We need the driven bevel gear for a finger hinge that turns 100° and carries 0.64 N m at peak. Datum: where the hinge axis (Y) meets the pinion's axis, at right angles.

The pinion has 9 teeth, module 0.6, pressure angle 25°; the reduction is 19:9. Two ball bearings, 5 x 8 x 2 mm, sit at y -4.7 to -2.7 and y 4 to 6, with a 0.1 mm shim inside the second. A ring magnet of 5 mm bore sits at y -6.1 to -4.7. All of these go round this part.

The next link's fork has its inner faces at y ±6.55. A shaft with a flat 1.4 mm from its axis is pressed through from +Y. It is 3.9 mm thick at its leading end and 4.0 mm from y 1.4 on, with a 5 mm head that stops at y 6.52. The pressing force must not reach bearings or magnet. The housing's bore is 11.8 mm.

Greased, indoors; 2,000 a year.

Teeth and hub are one piece, so torque goes straight from teeth to shaft. At peak the mesh carries 0.64 / 0.00476 = 134 N, which calls for case-hardened teeth. At 2,000 a year I mould them in 16MnCr5, broach the bore, harden, and grind hub and back.

The 19 teeth fit a disc 11.52 mm across, which passes the 11.8 mm bore. The hub is 4.98 mm thick, to be bonded in the bearings, and 13.04 mm long. It fills the fork with 0.03 mm to spare at each end, so it leans on the far ear while the shaft is pressed in, and the bearings feel nothing.

The bore has the shaft's flat and is 0.01 mm tight. From y 4 outward it opens to 4.1 mm, so the press acts only under the disc, between y 1.4 and 4. The hub's wall is just 0.5 mm, and a press under a bearing would swell it.

A collar 0.1 mm proud joins hub and teeth where no grinding wheel reaches.

The part in FreeCAD (millimetres):

```python
"""Large wheel. The origin is the brief's datum; Z here is the hinge axis, the brief's +Y."""

import math
import FreeCAD as App
import Part
from FreeCAD import Vector

FLAT = 0.35  # a shaft's flat lies this many diameters from its axis
SLIP = 0.02
LIGHT_PRESS = 0.01
SEAT_LEAD = 0.2
PRESSURE_ANGLE, ADDENDUM, DEDENDUM, ROOT_ROUND, BACKLASH = 25, 0.9, 1.15, 0.2, 0.05
SHIM = 0.1
END_PLAY = 0.06
module, pinion, wheel, face, shaft = 0.6, 9, 19, 0.33, 4
bearing, seats = (5, 8, 2), (-2.7, 4)
HUB_RELIEF = 0.1
HUB_COLLAR = 0.1  # where the hub enters the ring of teeth, it stays as sintered
LIP = 0.4
EAR_GAP = 0.15
X, Y, Z = Vector(1, 0, 0), Vector(0, 1, 0), Vector(0, 0, 1)

# The cones of a straight bevel gear whose apex is the origin and whose axis is Z.
pitch = math.atan2(wheel, pinion)
length = module * math.hypot(wheel, pinion) / 2
line = Vector(math.sin(pitch), 0, math.cos(pitch))
out = Vector(math.cos(pitch), 0, -math.sin(pitch))


def spot(share, up):
    p = (line * length + out * (up * module)) * share
    return p.x, p.z


def turned(outline):
    """Revolves (radius, height) points about Z."""
    points = [Vector(r, 0, z) for r, z in outline]
    return Part.Face(Part.makePolygon(points + points[:1])).revolve(Vector(0, 0, 0), Z, 360)


def d_shaft(d, step, start, end):
    """A shaft with its flat toward +x; a step widens only the round."""
    cylinder = Part.makeCylinder((d + step) / 2, end - start, Vector(0, 0, start))
    return cylinder.cut(Part.makeBox(d, 2 * d, end - start, Vector(FLAT * d, -d, start)))


def involute_gap(module, teeth, pressure, backlash, radius):
    """Half the angle of a tooth gap at that radius."""
    a = math.radians(pressure)
    b = math.acos(min(module * teeth / 2 * math.cos(a) / radius, 1))
    return (math.pi / 2 + backlash / 2 / module) / teeth - (math.tan(a) - a) + (math.tan(b) - b)


def gap_wire(f):
    """One tooth gap on the bevel gear's back cone, scaled by f toward the apex."""
    virtual = wheel / math.cos(pitch)
    radius = module * virtual / 2
    root = radius - (DEDENDUM - ROOT_ROUND) * module
    top = radius + (ADDENDUM + 0.45) * module

    def place(x, y):
        return (line * length + out * (x - radius) + Y * y) * f

    def flank(r, s):
        a = involute_gap(module, virtual, PRESSURE_ANGLE, BACKLASH, r)
        return place(r * math.cos(a), s * r * math.sin(a))

    middle = (root + top) / 2
    return Part.Wire([
        Part.Arc(flank(root, 1), flank(middle, 1), flank(top, 1)).toShape(),
        Part.LineSegment(flank(top, 1), flank(top, -1)).toShape(),
        Part.Arc(flank(top, -1), flank(middle, -1), flank(root, -1)).toShape(),
        Part.Arc(flank(root, -1), place(radius - DEDENDUM * module, 0), flank(root, 1)).toShape(),
    ])


def cut_bevel_teeth(blank, run_out=0.9, run_in=0.05):
    gap = Part.makeLoft([gap_wire(1 - face - run_in), gap_wire(1 + run_out * module / length)], True, True)
    return blank.cut([gap.rotated(Vector(0, 0, 0), Z, i * 360 / wheel) for i in range(wheel)])


toe_root, toe_tip, tip = spot(1 - face, -DEDENDUM - 0.05), spot(1 - face, ADDENDUM), spot(1, ADDENDUM)
r = module * (wheel / 2 + 0.1)  # the radius of the wheel's rim
hub, relief = (bearing[0] - SLIP) / 2, (shaft + HUB_RELIEF) / 2
# The wheel's hub fills the fork of the next link.
end = seats[1] + bearing[2] + LIP + EAR_GAP - END_PLAY / 2
# The collar begins level with the toes of the teeth.
hub_collar = round(toe_tip[1] - 0.05, 1)
back = seats[1] - SHIM

blank = turned([
    (0, -end), (hub - 0.1, -end), (hub, -end + SEAT_LEAD),
    (hub, hub_collar), (hub + HUB_COLLAR, hub_collar), (hub + HUB_COLLAR, toe_root[1]),
    toe_root, toe_tip, (r, r * tip[1] / tip[0]), (r, back), (hub, back),
    (hub, end - SEAT_LEAD), (hub - 0.1, end),
    (relief, end), (relief, seats[1]), (0, seats[1] - relief / 4),
])
p = cut_bevel_teeth(blank)
p = p.cut(d_shaft(shaft, -LIGHT_PRESS, -end - 1, end))

result = p.removeSplitter()
Part.show(result)
```
